Design the top of a slim servo's case, which also fixes the servo to its wing frame. Measure depth from its top face and x from mid-length; everything is at mid-thickness. The 30 x 10 mm case below meets it at depth 8.3, with lips 21 mm long and 0.7 high along both broad walls. Two 3 mm frame screws run through the thickness at x ±18.1, depth 4.2. The output, 5 mm thick, comes out at x 8.7 in a 5 x 8 x 2 mm ball bearing whose top is at 0.8. Two 2.5 mm bushes face downward: one at x 3.06, 2 long, from depth 2.9; one at x -2.04, 1.5 long, from 6.15. An 8.1 mm wheel turns at x 8.7 from depth 3.1 down. Four 1.4 mm screws with 2.7 mm heads clamp the case on a 27 x 7 mm pattern. At stall the output turns a 10 mm arm with 0.59 N m, the bearing takes 200 N and the first bush up to 180 N. We need 30,000 a year.

Bearing, bushes and frame screws all meet in this part, so the tabs are moulded on and their loads cross no joint. PA6-GF30 carries it: 180 N on a 2.5 x 2 mm bush is 36 MPa.

At stall a 10 mm arm pointing at the nearer tab puts about 60 N on that tab's screw, 3.1 mm from the wall. The tabs are about 2 mm thick and 8 mm high, which keeps the bending at their roots to about 35 MPa. A side pin in the mould forms each 3.1 mm hole with its counterbore.

Walls beside the wheel are 0.8 mm, leaving it about 0.1 mm a side. Elsewhere the roof is cored out to a 1 mm skin, with rings left round the seats and ribs tying the bush bosses to both walls. The web between the bearing's seat and the nearer bush is only 0.42 mm, so their lead-ins are kept to 0.1 mm wide. The roof is relieved 0.15 mm over the bearing's inner ring, which must turn freely. The pin gate sits in a dimple, whose pip rises no higher than the roof.

The boss of the bush at x -2.04 and its rib hang down into the mould's core, so both narrow downward by half a degree, the boss from 4.1 to 4.01 mm and the rib from 0.8 to 0.72 mm. With the same draft the other way they would widen to 4.19 and 0.88 mm, and lock in the core.

The part in CadQuery (millimetres):

```python
"""Gear cover."""

import math
import cadquery as cq

LENGTH = 30
THICK = 10
CORNER_R = 1.4
UPPER_SEAM = -8.3
EDGE_CHAMFER = 0.35
DRAFT = 0.5
LEAD_IN = 0.3
SIDE_WALL, END_WALL, SKIN, RIB = 0.8, 1.0, 1.0, 0.8
ROOM_R, FLOOR_R = 0.4, 0.22  # inside corners
LIP_LENGTH = 21
LIP_HIGH = 0.7
LIP_PLAY = 0.05
LIP_THICK = (SIDE_WALL - LIP_PLAY) / 2
TAB_SPAN, TAB_THICK, TAB_TOP, TAB_R, TAB_CHAMFER = 42, 2, -0.15, 1.5, 0.35
TAB_HOLE_X, TAB_HOLE_Z, TAB_HOLE_D, TAB_CBORE_D, TAB_CBORE_DEEP = 18.1, -4.2, 3.1, 4.8, 0.6
DIMPLE_X, DIMPLE_D, DIMPLE_DEEP, PIP_D = -4.5, 1.4, 0.5, 0.7  # the cover's pin gate
SCREW_X, SCREW_Y, RECESS_R, RECESS_DEEP = 13.5, 3.5, 1.65, 1.4
SCREW_CLEAR_D = 1.5
BOSS_R = 1.6
OUTPUT_X, SPLINE_HOLE_D = 8.7, 5.5
UPPER_BORE, UPPER_OUTSIDE, UPPER_TOP = 5, 8, -0.8  # the upper bearing
BUSH_OUTSIDE = 2.5
BUSH_LENGTH = {3: 1.5, 4: 2}
SEAT_PRESS = 0.04
BUSH_PRESS = 0.025
RING_RELIEF = 0.15
CENTRES = {4: 5.1, 5: 5.64}  # of the last two stages
INNER_X = OUTPUT_X - CENTRES[5]
OUTER_X = INNER_X - CENTRES[4]
GEAR_X = {3: OUTER_X, 4: INNER_X}
CEILING, OUTER_BOSS_END = -2.9, -6.15  # faces of the cover over gears 4 and 3
BUSH_FACES = {3: OUTER_BOSS_END, 4: CEILING}
BUSH_BOSS_R = BUSH_OUTSIDE / 2 + RIB
SCREWS = [(sx * SCREW_X, sy * SCREW_Y) for sx in (1, -1) for sy in (1, -1)]


def drafted(length, width, corner_r, to_z):
    """A rounded rectangle drawn from the seam up to to_z, narrowing by the mould's draft."""
    outline = cq.Sketch().rect(length, width).vertices().fillet(corner_r)
    return (
        cq.Workplane("XY", origin=(0, 0, UPPER_SEAM))
        .placeSketch(outline)
        .extrude(to_z - UPPER_SEAM, taper=DRAFT)
    )


def corner_patches(radius):
    """At each screw, a round of that radius which runs out square to both faces of the corner."""
    size = 4 * radius
    centres = [(x + (size / 2 - radius) * x / SCREW_X, y + (size / 2 - radius) * y / SCREW_Y) for x, y in SCREWS]
    return cq.Sketch().push(centres).rect(size, size).reset().vertices().fillet(radius).reset()


def gear_room():
    """The inside of the case between its four screw bosses."""
    height = CEILING - UPPER_SEAM
    # the room reaches the broad walls between the bosses, and the end walls between them
    across = drafted(2 * (SCREW_X - BOSS_R), THICK - 2 * SIDE_WALL, ROOM_R, CEILING)
    along = drafted(LENGTH - 2 * END_WALL, 2 * (SCREW_Y - BOSS_R), ROOM_R, CEILING)
    # the middle, with the screw bosses taken out of its corners
    block = cq.Workplane("XY", origin=(0, 0, UPPER_SEAM)).rect(2 * SCREW_X, 2 * SCREW_Y).extrude(height)
    middle = block
    boss_top_r = BOSS_R + height * math.tan(math.radians(DRAFT))
    for x, y in SCREWS:
        middle = middle.cut(cq.Solid.makeCone(BOSS_R, boss_top_r, height, cq.Vector(x, y, UPPER_SEAM)))
    return across.union(along).cut(block).union(middle)


def seat(x, d, mouth, floor, lead_in):
    """The room for a round part of diameter d, which goes in at mouth and stops on floor."""
    return (
        cq.Workplane("XZ")
        .polyline([(0, mouth), (d / 2 + lead_in, mouth), (d / 2, mouth + LEAD_IN), (d / 2, floor), (0, floor)])
        .close()
        .revolve(360, (0, 0, 0), (0, 1, 0))
        .translate((x, 0, 0))
    )


def cylinder(x, z, d, height):
    """A cylinder of diameter d that stands on z."""
    return cq.Workplane("XY", origin=(x, 0, z)).circle(d / 2).extrude(height)


cover = drafted(LENGTH, THICK, CORNER_R, 0)
cover = cover.cut(
    cq.Workplane("XY", origin=(0, 0, -RECESS_DEEP)).placeSketch(corner_patches(RECESS_R)).extrude(RECESS_DEEP + 1)
)
cover = cover.faces(">Z").edges().chamfer(EDGE_CHAMFER)

# mounting tabs, counterbored from -Y
tabs = (
    cq.Workplane("XY", origin=(0, 0, UPPER_SEAM))
    .rect(TAB_SPAN, TAB_THICK + 0.07)
    .extrude(TAB_TOP - UPPER_SEAM, taper=DRAFT)
    .edges("|Y")
    .fillet(TAB_R)
)
# the top edges are broken, fading out round the corners
tabs = tabs.cut(
    cq.Workplane("YZ")
    .pushPoints([(side * TAB_THICK / 2, TAB_TOP) for side in (1, -1)])
    .polygon(4, 2 * TAB_CHAMFER)
    .extrude(TAB_SPAN / 2, both=True)
)
tab_holes = [(side * TAB_HOLE_X, TAB_HOLE_Z) for side in (1, -1)]
cover = (
    cover.union(tabs)
    .cut(cq.Workplane("XZ").pushPoints(tab_holes).circle(TAB_HOLE_D / 2).extrude(TAB_THICK, both=True))
    .cut(
        cq.Workplane("XZ", origin=(0, TAB_CBORE_DEEP - TAB_THICK / 2, 0))
        .pushPoints(tab_holes)
        .circle(TAB_CBORE_D / 2)
        .extrude(TAB_THICK)
    )
)

# gear room, cored out up to the skin round the bearing's ring and the fourth gear's boss, which a rib ties to both walls
cover = cover.cut(gear_room())
coring_start = END_WALL + 0.2 - LENGTH / 2
coring = (
    cq.Sketch()
    .push([((coring_start + OUTPUT_X) / 2, 0)])
    .rect(OUTPUT_X - coring_start, THICK - 2 * SIDE_WALL - 0.4)
    .reset()
    .face(corner_patches(RECESS_R + RIB), mode="s")
    .push([(OUTPUT_X, 0)])
    .circle(UPPER_OUTSIDE / 2 + RIB, mode="s")
    .reset()
    .push([(INNER_X, 0)])
    .circle(BUSH_BOSS_R, mode="s")
    .rect(RIB, THICK, mode="s")
    .reset()
    .vertices(">Y or <Y")
    .fillet(FLOOR_R)
    .reset()
)
cover = cover.cut(cq.Workplane("XY", origin=(0, 0, CEILING)).placeSketch(coring).extrude(-SKIN - CEILING))

# the rebates that take the lips along both broad walls
rebate_inner = THICK / 2 - SIDE_WALL - 10 * LIP_PLAY
rebate_outer = THICK / 2 - SIDE_WALL + LIP_THICK + LIP_PLAY
cover = cover.cut(
    cq.Workplane("XY", origin=(0, 0, UPPER_SEAM))
    .rarray(1, rebate_inner + rebate_outer, 1, 2)
    .rect(LIP_LENGTH + 2 * LIP_PLAY, rebate_outer - rebate_inner)
    .extrude(LIP_HIGH + 0.1)
)

# boss for the third gear's bush, tied to both walls and cored above the bush
cover = (
    cover.union(
        cq.Workplane("XY", origin=(OUTER_X, 0, -SKIN))
        .circle(BUSH_BOSS_R)
        .extrude(OUTER_BOSS_END + SKIN, taper=DRAFT)
    )
    .union(
        cq.Workplane("XY", origin=(OUTER_X, 0, -SKIN))
        .rect(RIB, THICK - SIDE_WALL)
        .extrude(OUTER_BOSS_END + SKIN + 0.6, taper=DRAFT)
    )
    .cut(cylinder(OUTER_X, OUTER_BOSS_END, BUSH_OUTSIDE - 0.6, -SKIN - OUTER_BOSS_END))
)

# seats of both bushes and of the upper bearing, which is relieved over its inner ring; steep lead-ins spare the web between them
for n, length in BUSH_LENGTH.items():
    mouth = BUSH_FACES[n]
    cover = cover.cut(seat(GEAR_X[n], BUSH_OUTSIDE - BUSH_PRESS, mouth, mouth + length, LEAD_IN / 3))
cover = (
    cover.cut(seat(OUTPUT_X, UPPER_OUTSIDE - SEAT_PRESS, CEILING, UPPER_TOP, LEAD_IN / 3))
    .cut(cylinder(OUTPUT_X, CEILING, (UPPER_OUTSIDE + UPPER_BORE) / 2 + 0.2, UPPER_TOP + RING_RELIEF - CEILING))
    .cut(cylinder(OUTPUT_X, CEILING, SPLINE_HOLE_D, 1 - CEILING))
)
cover = cover.cut(cq.Workplane("XY").pushPoints(SCREWS).circle(SCREW_CLEAR_D / 2).extrude(UPPER_SEAM))

# gate dimple with its pip, on a pad that keeps the skin's thickness
pad = cq.Solid.makeCone(
    DIMPLE_D / 2, DIMPLE_D / 2 + DIMPLE_DEEP, DIMPLE_DEEP, cq.Vector(DIMPLE_X, 0, -SKIN - DIMPLE_DEEP)
)
cover = (
    cover.union(cq.Workplane(obj=pad))
    .cut(cylinder(DIMPLE_X, -DIMPLE_DEEP, DIMPLE_D, 2 * DIMPLE_DEEP))
    .union(cylinder(DIMPLE_X, -DIMPLE_DEEP, PIP_D, DIMPLE_DEEP))
)

result = cover
```
